We need the sleeve that joins the alumina tube of a vacuum capacitor to its lower end plate.

Measure from the floor of the recess in the ceramic's end, away from the ceramic. The recess is 159.66 mm across and 1.5 mm deep; the tube's bore is 154 mm. A rubber guard leaves 162 mm free between 1.5 and 3.5 mm.

At the far end the copper plate, 154.94 mm across, reaches 14 mm into the sleeve. Its bead, 158 mm across and 1 mm thick, rests on the sleeve's end at 28.5 mm. This joint is made last and must not heat the ceramic joint much.

Both joints hold vacuum for life and stand a 450 °C bake. The atmosphere presses the end in with about 2.0 kN. The sleeve lies in an RF field of up to 13.56 MHz and must add little loss. We make 1,000 a year, with little money for tooling.

Alumina calls for a silver-copper braze near 780 °C. An iron-nickel-cobalt sleeve would match its expansion, but is magnetic and lossy at RF, so I use oxygen-free copper. Copper then moves about 160 × 760 × 11.5e-6 = 1.4 mm more than the ceramic, on the diameter.

The sleeve has to yield, not the ceramic. Its 2 mm wall is thinned to 1 mm over the last 12 mm, and to 0.8 mm at the tip. Bending at an edge reaches about √(80 × 1) = 9 mm, so most of it stays in the thin part. The tip still sees only 2,030 / (π × 158.8 × 0.8) = 5 MPa from the atmosphere. It is 159.6 mm across, which centres it in the recess.

Spinning needs only a simple former. The neck is spun in to 154 mm inside, which leaves metal to bore a true 155 mm register for the plate. That leaves a 1.5 mm lip, flush with the plate's bead, for a quick edge weld.

The part in OpenSCAD (millimetres):

```openscad
// Lower housing. A spun sleeve, with its thin seal edge at z = 0 and a neck that is bored for the end plate.

$fn = 360;

EDGE = 0.5;
CERAMIC_D = 170;
CERAMIC_Z = 31;
HOUSING_D = 160;
LOWER_RIM = 3;
RIM_D = 158;
RIM_H = 2.5;
BEAD_H = 1;
NECK_ANGLE = 25;
NECK_R = 4;
HOUSING_T = 2;
// a thin edge that yields to the ceramic
SEAL_BORE = 158;
SEAL_H = 12;
SEAL_D = 159.6;
SEAL_TIP = 3;
RECESS_H = 1.5;
LOWER_EDGE = CERAMIC_Z + RECESS_H;
LOWER_HOUSING_H = LOWER_EDGE - LOWER_RIM - BEAD_H;
PLATE_D = 155;

ARC_STEPS = 10;
eps = 0.01;

// Half section of a round piece, from steps of [bore, diameter, lower z, upper z].
module section(steps) {
    for (s = steps)
        translate([s[0] / 2, s[2]])
            square([(s[1] - s[0]) / 2, s[3] - s[2]]);
}

// Points of an arc about c, from angle a to angle b.
function arc(c, r, a, b) =
    [for (i = [0 : ARC_STEPS])
        let (t = a + (b - a) * i / ARC_STEPS)
        c + r * [cos(t), sin(t)]];

// Half section of all that lies an inset within the housing's spun outside, up to z = top.
module housing_outline(height, top, inset) {
    d = HOUSING_D - 2 * inset;
    neck_d = RIM_D - 2 * inset;
    bend = tan(NECK_ANGLE / 2);
    neck = height - RIM_H - inset * bend;
    shoulder = neck - (d - neck_d) / 2 / tan(NECK_ANGLE);
    shoulder_r = NECK_R + HOUSING_T - inset;
    neck_r = NECK_R + inset;
    polygon(concat(
        [[0, 0], [d / 2, 0]],
        arc([d / 2 - shoulder_r, shoulder - shoulder_r * bend], shoulder_r, 0, NECK_ANGLE),
        arc([neck_d / 2 + neck_r, neck + neck_r * bend], neck_r, 180 + NECK_ANGLE, 180),
        [[neck_d / 2, top], [0, top]]
    ));
}

// Cutter for the chamfer of a bore's edge, at its upper end (side = 1) or lower end (side = -1).
module bore_chamfer(d, z, side) {
    translate([d / 2, z])
        polygon([
            [-eps, -side * (EDGE + eps)],
            [EDGE + eps, side * eps],
            [-eps, side * eps]
        ]);
}

height = LOWER_HOUSING_H;

rotate_extrude()
    difference() {
        housing_outline(height, height, 0);
        housing_outline(height, height, HOUSING_T);
        section([
            [0, PLATE_D, -eps, height + eps],
            [0, SEAL_BORE, -eps, SEAL_H],
            [SEAL_D, CERAMIC_D, -eps, SEAL_TIP]
        ]);
        bore_chamfer(PLATE_D, height, 1);
        bore_chamfer(HOUSING_D - 2 * HOUSING_T, SEAL_H, -1);
    }
```
